Between the shoulder and elbow joints of a collaborative robot runs a hollow link, 200 a year, that carries 157 N·m in bending, 273 for a moment when a brake slips, and the robot's cables inside. At each end it enters a 100 mm bore, 10.5 mm deep, in a joint housing that is 114 mm across, or 112 under the 1 mm rubber band that covers the screws in its last 9 mm; the two housing mouths face each other 279 mm apart. Each housing has twelve radial M5 cone-point screws, 5 mm from its mouth, at every 22.5° except 0, 90, 180 and 270°, which must pull the link against the mouth, and a 4 mm key slot at 0°, on the same side at both ends. The forearm, up to 45 mm in radius, swings past on an axis 130 mm to the side, and the link must be light, because the shoulder lifts it.

Low weight and a free inside call for a thin tube with stout ends. I cast it in A356 round a sand core, which gives the waisted shape without boring out a bar, and then machine the ends.

The outside runs from 114 mm at the shoulders to 88 mm in the middle, with a wall of 4 mm. There 273 N·m gives 273,000 / 21,200 = 13 MPa. The 57 mm radius keeps well clear of the forearm.

Each spigot is 99.96 mm across and 10 mm long, with 8 mm of wall for the screws to press on. Its 90° seats lie 4.6 mm from the shoulder while the screws stand at 5 mm. Each point therefore bears on one flank and draws the shoulder tight. A hole at 0° in each spigot takes a 4 mm dowel as the key. The narrowest bore is 80 mm, so cables pass freely.

The part in OpenSCAD (millimetres):

```openscad
// Upper arm.

$fn = 96;

LEAD_IN = 0.5;
DRILL_POINT = 0.3;
SLIP = 0.04;  // comes off spigots, pilots and bonded shafts
PRESS = 0.02;

BAND_T = 1;
SEAM_PITCH = 22.5;
SEAM_DRAW = 0.4;
SEAM_SINK = 0.1;
SEAM_PILOT = [2, 3];
SEAM_ANGLES = [for (k = [0:15]) if (k % 4 != 0) SEAM_PITCH * k];

// Large joint
port = 75;
seam_r = 57;
socket = 100;
spigot = 10;
screw = 4;
screw_at = 5;
wedge = [5, 8];

UPPER_ARM = 429;
UPPER_WAIST = 44;
UPPER_WALL = 4;
ARC_STEPS = 32;

half = (UPPER_ARM - 2 * port) / 2;
end = half + spigot;
spigot_r = (socket - SLIP) / 2;
mouth = socket / 2 - 2 * screw;

// Of the 90 degree seat at the spigot's face.
seat_r = socket / 2 - (seam_r - BAND_T - SEAM_SINK - wedge[1] - wedge[0] / 8) + SEAM_DRAW;

// A spigot from its tip to the shoulder, then the waisted outside.
outside = [
    [spigot_r - LEAD_IN, end],
    [spigot_r, end - LEAD_IN],
    [spigot_r, half],
    [seam_r, half]
];

// Half of the link tube's inside: from its end, and on one arc to its middle.
bore = [
    [mouth, end],
    [mouth, end - 14],
    [seam_r - UPPER_WALL - 3, end - 26]
];

function flipped(points) = [for (p = points) [p[0], -p[1]]];
function reversed(points) = [for (i = [len(points) - 1:-1:0]) points[i]];

// The inner points of an arc from p through the waist to p's mirror image.
function waist_arc(p, waist) =
    let (
        rise = p[0] - waist,
        r = (p[1] * p[1] + rise * rise) / (2 * rise),
        a = asin(p[1] / r)
    )
    [for (i = [1:ARC_STEPS - 1])
        let (t = a * (1 - 2 * i / ARC_STEPS))
        [waist + r * (1 - cos(t)), r * sin(t)]];

// A profile and its mirror image, joined by an arc through the waist.
function waisted(run, waist) =
    concat(run, waist_arc(run[len(run) - 1], waist), reversed(flipped(run)));

module tube() {
    rotate_extrude($fn = 144)
        polygon(concat(
            waisted(outside, UPPER_WAIST),
            reversed(waisted(bore, UPPER_WAIST - UPPER_WALL))
        ));
}

// Places a tool at the mouths of both spigots' radial holes, pointing outward.
module spigot_holes(angles) {
    for (way = [-1, 1], a = angles)
        rotate([0, 0, a])
            translate([socket / 2, 0, way * (half + screw_at - SEAM_DRAW)])
                rotate([0, 90, 0])
                    children();
}

module cone_seat() {
    pilot = SEAM_PILOT[0];
    depth = SEAM_PILOT[1];
    rotate_extrude($fn = 48)
        polygon([
            [0, 0],
            [seat_r, 0],
            [pilot / 2, pilot / 2 - seat_r],
            [pilot / 2, -depth],
            [0, -depth - DRILL_POINT * pilot]
        ]);
}

difference() {
    tube();

    // Screw seats and key holes of both spigots
    spigot_holes(SEAM_ANGLES) cone_seat();
    spigot_holes([0])
        translate([0, 0, -12])
            cylinder(d = screw - PRESS, h = 12);
}
```
